- Body and grip of a hand-held pipette controller, held in one hand with the thumb in front. 50,000 a year.
- Heights run up the axis from the nose cone's seat.
- Nose cone: 40 × 3 thread, 9 mm long, below 0; rim 44.6 mm across.
- Disc filter, put in from below: 29 mm across, top face at 9, flat to 26 mm diameter, pushed up with 20 N. A 9.4 mm tube rises from its middle.
- Valve unit, loaded from above: two side wings, 39.8 mm over their ends, rest at 20.5. Each has a 1.6 mm slot from 17.9 mm outwards. The unit reaches 21 mm behind the axis at 48.5.
- Thumb lever: 4.3 mm thick, at 48.5, swinging 9° up and down about a pivot 17 mm behind the axis; tip 31.5 mm in front. Its outer part is screwed in from in front once the valve is seated.
- Rubber dome: 17.4 mm across, at 72, centred 22.5 mm in front. It comes on the valve, its crown pressed in by about 6 mm on the way down.
- Screwed-in neck: 52 × 1.5 thread, seated at 82; its shoulder lies level with the housing's rim at 89.
- Wiped with 70% ethanol.

The valve loads from above, so the inside widens upward all the way, from about 40 to nearly 50 mm. One long core can then leave through the mouth, once a sleeve round it has unscrewed from the thread, and a second core forms the nose. I injection mould it in ABS, which shrinks little and keeps both threads true. The walls are about 2 mm, and about 3 mm at the threads. In front, below the scoop, the wall is up to 4.3 mm thick, because the core must pass behind the scoop's floor on its way up; a sink mark may show there.

Outside, a 45 mm waist fits the hand and a 59 mm shoulder rests on it. A scoop in front lets the thumb reach the lever. The slot is 20 × 4.8 mm. At its face the lever needs about 16.4 mm, so it never touches the ends. The dome's opening has at least 0.1 mm of play all round.

Two ribs, 1.8 mm thick at the foot, do three jobs. Their undersides at 9 back the filter. Their shelves at 20.5 carry the wings, and the 3 mm left standing outside the shelves enters the wings' slots, so the valve cannot turn.

CAD program (build123d, mm):

```python
"""Housing. Heights here start 41 mm below the nose cone's seat, which lies at HOUSING_Z; the front faces -Y."""

from math import radians, tan
from build123d import *

DRAFT = 1
WALL = 2
SHUT_OFF = 3  # the lean of faces along which a mould's halves shut on each other
HOUSING_Z = 41
LEVER_Z = 89.5
DOME_Z = 113
RING_Z = 130
GRIP_LINE = [(22.4, HOUSING_Z), (22.4, 55), (24.7, 102), (29.2, 125), (26.4, RING_Z)]
SCOOP_LINE = [(20.4, 50), (20.4, 70), (20.8, 90), (22.6, 105), (25.6, 116), (31, 126)]
SCOOP_CROWN = 18  # the axis of the scoop's floor lies this far behind the product's
SCOOP_Z, SCOOP_R, SCOOP_ANGLE = 57, 25, 20
SLOT_L, SLOT_W = 20, 4.8
DOME_R = 8.7
NOSE_D = 40
NOSE_L = 9
NOSE_BORE_R = 16.7
MOUTH_D = 52
MOUTH_L = 7
FLOOR_Z, LEDGE_Z, CEILING_Z = HOUSING_Z + WALL, RING_Z - MOUTH_L, RING_Z - WALL
ROOM_LINE = [(20.1, FLOOR_Z), (20.6, 70), (21.7, 90), (23.3, 107), (24.8, 115)]
ROOM_FRONT = [(18.1, HOUSING_Z), (18.3, 56), (18.5, 71), (19, 90), (20.6, 105), (23.5, 116), (30, RING_Z)]
KEY_X, KEY_T, STOP_X = 18, 1.8, 10
ADAPTER_Z = 1
ADAPTER_L = 44
FILTER_Z = ADAPTER_Z + ADAPTER_L
FILTER_T = 5
STOP_Z = FILTER_Z + FILTER_T
WING_LOW = -28
NOSE_LINE = [(NOSE_BORE_R + 0.2, HOUSING_Z - NOSE_L), (NOSE_BORE_R, FLOOR_Z),
             (NOSE_BORE_R - (STOP_Z - FLOOR_Z) * tan(radians(SHUT_OFF)), STOP_Z)]


def outline(points):
    """A polygon; a point's third number rounds that corner."""
    with BuildSketch(mode=Mode.PRIVATE) as section:
        Polygon(*[point[:2] for point in points], align=None)
        for point in points:
            if len(point) == 3:
                fillet(section.vertices().sort_by_distance(point[:2])[0], point[2])
    return section.sketch


def to_axis(line):
    """Closes an outline along its axis."""
    return [(0, line[0][1]), *line, (0, line[-1][1])]


def turned(points, y=0, mode=Mode.ADD):
    """Revolves an outline of (radius, height) about an upright axis."""
    revolve(Plane.XZ.offset(-y) * outline(points), Axis((0, y, 0), (0, 0, 1)), mode=mode)


def crowned(line):
    """All that lies behind a face with the scoop's crown, through (distance in front of the axis, height)."""
    with BuildPart() as behind:
        with BuildSketch(Plane.YZ):
            with BuildLine():
                face = Spline([(2 * SCOOP_CROWN + y, z) for y, z in line])
                Polyline(face @ 0, (SCOOP_CROWN, line[0][1]), (SCOOP_CROWN, line[-1][1]), face @ 1)
            make_face()
        revolve(axis=Axis((0, SCOOP_CROWN, 0), (0, 0, 1)))
    return behind.part


def scoop():
    """The thumb scoop: a hollow ramp that blends into a crowned floor."""
    with BuildPart() as hollow:
        with BuildSketch(Plane((0, -22.5, SCOOP_Z)).rotated((-SCOOP_ANGLE, 0, 0))):
            Circle(SCOOP_R, align=(Align.CENTER, Align.MAX))
        extrude(amount=90, both=True)
        with Locations((0, -22, LEVER_Z)):
            Box(39, 24, 72, mode=Mode.INTERSECT)
        add(crowned(SCOOP_LINE), mode=Mode.SUBTRACT)
        fillet(hollow.edges().sort_by_distance((0, -20, SCOOP_Z + 6))[0], 15)
    return hollow.part


def housing_room():
    # The inside of the grip widens upward all the way
    with BuildPart() as room:
        with BuildSketch(Plane.YZ):
            with BuildLine():
                wall = Spline(ROOM_LINE)
                Polyline(wall @ 1, (ROOM_LINE[-1][0] + 0.1, LEDGE_Z), (0, LEDGE_Z), (0, FLOOR_Z), wall @ 0)
            make_face()
        revolve()
        fillet(room.edges().sort_by(Axis.Z)[0], 0.8)
        add(crowned(ROOM_FRONT), mode=Mode.INTERSECT)
    return room.part


foot, shelf, mouth = HOUSING_Z - NOSE_L, LEVER_Z + WING_LOW, MOUTH_D / 2 + 0.1
with BuildPart() as housing:
    with BuildSketch(Plane.YZ):
        with BuildLine():
            side = Line(GRIP_LINE[:2])
            for point in GRIP_LINE[2:]:  # waist, flare and shoulder
                side = TangentArc(side @ 1, point, tangent=side % 1)
            Polyline(side @ 1, (0, RING_Z), (0, foot), (NOSE_D / 2, foot), (NOSE_D / 2, HOUSING_Z), GRIP_LINE[0])
        make_face()
    revolve()
    add(scoop(), mode=Mode.SUBTRACT)
    fillet(housing.edges(Select.NEW), 4)
    add(housing_room(), mode=Mode.SUBTRACT)
    turned(to_axis([(MOUTH_D / 2, LEDGE_Z), (MOUTH_D / 2, CEILING_Z), (mouth, CEILING_Z), (mouth, RING_Z)]), mode=Mode.SUBTRACT)
    # Lever slot and dome opening
    with BuildSketch(Plane.XZ.offset(18)):
        with Locations((0, LEVER_Z)):
            SlotOverall(SLOT_L, SLOT_W, rotation=90)
        with Locations((0, DOME_Z)):
            Circle(DOME_R + 0.1)
    extrude(amount=12, taper=-DRAFT, mode=Mode.SUBTRACT)
    # Two stepped ribs carry and key the valve's wings, and back the filter against the push of a pipette
    with BuildSketch(Plane.XY.offset(FLOOR_Z)):
        with PolarLocations(STOP_X, 2):
            Rectangle(11.5, KEY_T, align=(Align.MIN, Align.CENTER))
    extrude(amount=shelf + 3 - FLOOR_Z, taper=DRAFT / 2)
    with BuildSketch(Plane.XY.offset(shelf)):
        Rectangle(2 * KEY_X, 2 * KEY_T)
    extrude(amount=5, taper=-DRAFT, mode=Mode.SUBTRACT)
    turned(to_axis(NOSE_LINE), mode=Mode.SUBTRACT)

result = housing.part
```
